- We need 100,000 front covers a year for a motor contactor. The cover shows the switch state and stops anyone pressing the moving carrier by hand.
- Datum: top of the lid below, at the middle pole; x across, y along.
- Lid outline: x ±36.5, y ±32.5, plus a wing to x = 48.5 within y ±28.5.
- Lid slots: 5.6 mm wide, at x = −34.3 and 46.3, y = ±17.5, with ledges 5.9 mm down.
- Carrier tip: x −3 to 11.5, y ±3. It rises to 8.6 mm and moves 7 mm down.
- Clear window, 24.5 × 20.8 mm and 1.2 mm thick, centred at (3.65, −4.7). Its two legs hook under edges 3.5 mm up, at x = −7.5 and 14.8.
- Quarter-turn lock at (−7, −25.8): 6.2 mm head, 5.1 mm barrel, 4 mm square from 1.3 to 4.1 mm up. It must click and stay captive.
- Terminal shrouds start at y = ±32.8, up to 9 mm high.
- Removable with hand tools.

Polycarbonate suits a cover that snaps on and off and must also carry sprung pawls for the lock. It is injection moulded, with a 1.8 mm roof and 2.2 mm walls that stand on the lid.

- **Sight shaft:** 22.3 × 8.8 mm, it surrounds the carrier's tip. The window closes its top, so the tip is seen but can't be pressed. The shaft's lower edge is the ledge for the window's legs. The window's pocket takes 1.2 mm of the 1.8 mm roof. Joined by its own walls alone, the shaft would hang on only 0.6 mm of plastic at the pocket's y ends and 0.85 mm at its sides, less than the 1 mm or so that polycarbonate needs to fill soundly. So the roof's underside steps down 1.2 mm below the pocket, and the step reaches 1.7 mm past the pocket all round; the link is √(1.7² + 0.6²) = 1.8 mm thick.
- **Catches:** four, about 1.3 mm thick where they leave the wall, with some 6.6 mm free to the barb. Bending them 0.45 mm strains them 1.5 × 1.3 × 0.45 / 6.6² = 2%. The barbs have sloped ledges, so they let go when the cover is prised.
- **Lock pawls:** two legs, 1.05 mm thick, with noses 4 mm apart. They rest on the lock's square, give way as it turns, and catch over the collar below it.
- **Brow:** at the supply end the roof bulges 3 mm and overlaps the shroud, covering the joint.

The part in build123d (millimetres):

```python
"""Cover. The top of the lid, the brief's datum, lies at z = 119 here; x and y are the brief's."""

from math import radians, tan
from build123d import *

DRAFT, WALL, PLAY = 0.6, 2.2, 0.3
BOTH = (-1, 1)
HALF_W = 36.5
WIDTH = 85
TOP = 130
RIGHT = WIDTH - HALF_W
COVER_Z = 119
LID_Y = 32.5
WING_Y = 28.5
ROOF_UNDER = 128.2
BROW_Y = 35.5
SCORE_Y = -6
NOTCH_X = -5.2
PANE_X, PANE_Y, PANE_T = (-8.7, 16), (-15.2, 5.8), 1.2
SIGHT_X, SIGHT_Y, SIGHT_Z, LABEL_Y, LABEL_Z = (-7.5, 14.8), 4.4, 122.5, -8, 126.5
LOCK = (-7, -25.8)
LOCK_D = 6.2
LOCK_TURN = 90
DIAL_R = 5.2
LOCK_SEAT = 128.6
LOCK_FOOT = 127
LOCK_BORE = 5.3
PAWL_X, PAWL_W, PAWL_Z, LOCK_SQUARE = (2.8, 3.85), 2.4, 120.6, 4
CATCH_Y, CATCH_W, CATCH_T, CATCH_Z, BARB, BARB_RAMP = 17.5, 5, 1.2, 113, 0.45, 0.35
CATCH_X = (-HALF_W + WALL, RIGHT - WALL)


def pm(half, about=0):
    return about - half, about + half


def Block(x, y, z, pull="z", r=0, mode=Mode.ADD):
    """A moulded wall, rib or pocket. It narrows by the draft from the first to the second value along the pull."""
    plane, u, v, span = {"x": (Plane.YZ, y, z, x), "y": (Plane.ZX, z, x, y), "z": (Plane.XY, x, y, z)}[pull]
    root = Face.make_rect(abs(u[1] - u[0]), abs(v[1] - v[0]))
    root = root.fillet_2d(r, root.vertices()) if r else root
    solid = Solid.extrude_taper(root, (0, 0, abs(span[1] - span[0])), DRAFT)
    place = Location((sum(u) / 2, sum(v) / 2, span[0]), (0 if span[1] > span[0] else 180, 0, 0))
    return BasePartObject(plane.location * place * solid, mode=mode)


def Peg(d, z, mode=Mode.ADD):
    """A moulded boss or hole along z, of diameter d at the first level."""
    height = abs(z[1] - z[0])
    root = Plane((0, 0, z[0]), x_dir=(1, 0, 0), z_dir=(0, 0, z[1] - z[0]))
    return BasePartObject(Solid.make_cone(d / 2, d / 2 - height * tan(radians(DRAFT)), height, root), mode=mode)


def lid_shell(z, roof, r):
    """The stepped outline that lid and cover share, hollow from below."""
    with BuildPart() as shell:
        Block(pm(HALF_W), pm(LID_Y), z, r=r)
        Block((0, RIGHT), pm(WING_Y), z, r=r)
        Block(pm(HALF_W - WALL), pm(LID_Y - WALL), (z[1], roof), mode=Mode.SUBTRACT)
        Block((HALF_W, RIGHT - WALL), pm(WING_Y - WALL), (z[1], roof), mode=Mode.SUBTRACT)
    return shell.part


def barb(x, side, z, width, y=0, ramp=0):
    """A snap barb on the face at x, pointing toward side, with its ledge at z and its lead-in below. A ramp lets go when prised."""
    with BuildPart() as piece:
        with BuildSketch(Plane.XZ.offset(-y)):
            Polygon(*[(x - side * 0.6, z), (x - side * 0.6, z - 1.7), (x - side * 0.2, z - 1.7), (x + side * BARB, z - 0.65), (x + side * BARB, z - ramp), (x, z)][::side], align=None)
        extrude(amount=width / 2, both=True)
    return piece.part


def lock_bore():
    """The bore for the lock, and the gap between its two pawls."""
    gap = Block(pm(PAWL_X[0]), pm(PAWL_W / 2 + 0.1), (LOCK_SEAT, PAWL_Z), mode=Mode.PRIVATE)
    return [Pos(*LOCK) * room for room in (Peg(LOCK_BORE, (LOCK_SEAT, LOCK_FOOT), mode=Mode.PRIVATE), gap)]


with BuildPart() as cover:
    with BuildSketch(Plane.XY.offset(ROOF_UNDER)) as roof:
        with BuildLine():
            brow = ThreePointArc((HALF_W, LID_Y), (0, BROW_Y), (-HALF_W, LID_Y))
            Polyline(brow @ 1, (-HALF_W, -LID_Y), (HALF_W, -LID_Y), (HALF_W, -WING_Y), (RIGHT, -WING_Y), (RIGHT, WING_Y), (HALF_W, WING_Y), brow @ 0)
        make_face()
        fillet([v for v in roof.vertices() if abs(v.Y) > WING_Y + 1 or v.X > HALF_W + 1], 1)
    extrude(amount=TOP - ROOF_UNDER)
    chamfer(cover.edges().group_by(Axis.Z)[-1], 0.5)
    add(lid_shell((ROOF_UNDER, COVER_Z), ROOF_UNDER, 1))
    Block((PANE_X[0] - 1.7, PANE_X[1] + 1.7), (PANE_Y[0] - 1.7, PANE_Y[1] + 1.7), (ROOF_UNDER, ROOF_UNDER - PANE_T))  # keeps the roof's thickness under and round the window's pocket
    Block((PANE_X[0] - 0.6, PANE_X[1] + 0.6), (PANE_Y[0], -SIGHT_Y), (ROOF_UNDER, LABEL_Z - 1.5))
    Block((SIGHT_X[0] - 1.8, SIGHT_X[1] + 1.8), pm(SIGHT_Y + 1.6), (ROOF_UNDER, SIGHT_Z))
    Block(PANE_X, PANE_Y, (TOP, TOP - PANE_T), mode=Mode.SUBTRACT)
    Block(SIGHT_X, pm(SIGHT_Y), (TOP, SIGHT_Z), mode=Mode.SUBTRACT)
    Block(SIGHT_X, (PANE_Y[0] + 1.4, LABEL_Y), (TOP, LABEL_Z), mode=Mode.SUBTRACT)  # label pocket
    Block(pm(HALF_W - 2), pm(0.25, SCORE_Y), (TOP, TOP - 0.2), mode=Mode.SUBTRACT)
    with Locations((NOTCH_X, -LID_Y)):  # blind notch in the edge
        Block(pm(0.6), pm(0.9), (TOP, ROOF_UNDER), mode=Mode.SUBTRACT)
        Block(pm(0.6), pm(0.9), (ROOF_UNDER - 2, ROOF_UNDER), mode=Mode.SUBTRACT)
    with Locations(LOCK):
        Peg(9.6, (ROOF_UNDER, LOCK_FOOT))
        Peg(LOCK_D + PLAY, (TOP, LOCK_SEAT), mode=Mode.SUBTRACT)
        Block(pm(PAWL_X[1]), pm(PAWL_W / 2), (LOCK_FOOT, PAWL_Z))
    add(lock_bore(), mode=Mode.SUBTRACT)
    with BuildSketch(Plane((*LOCK, PAWL_Z), (1, 0, 0), (0, -1, 0))):  # the pawls bear on the lock's square and catch over its collar
        Polygon((LOCK_SQUARE / 2, 0), (PAWL_X[0], 0), (PAWL_X[0], 2.2), (LOCK_SQUARE / 2, 0.9), align=None)
        mirror(about=Plane.YZ)
    extrude(amount=PAWL_W / 2 - 0.1, both=True)
    with BuildSketch(Plane.XY.offset(TOP)):  # the lock's travel
        SlotArc(CenterArc(LOCK, DIAL_R, 80, LOCK_TURN, mode=Mode.PRIVATE), 0.6)
    extrude(amount=-0.2, mode=Mode.SUBTRACT)
    for side, x in zip(BOTH, CATCH_X):  # catches
        for s in BOTH:
            Block((x, x - side * (CATCH_T + 0.3)), pm(CATCH_W / 2, s * CATCH_Y), (ROOF_UNDER, CATCH_Z - 1.7))
            Block((x + side * 0.6, x - side * (CATCH_T + 0.3)), pm(CATCH_W / 2, s * CATCH_Y), (ROOF_UNDER, COVER_Z))
            add(barb(x, side, CATCH_Z, CATCH_W - 0.6, s * CATCH_Y, BARB_RAMP))

result = cover.part
```
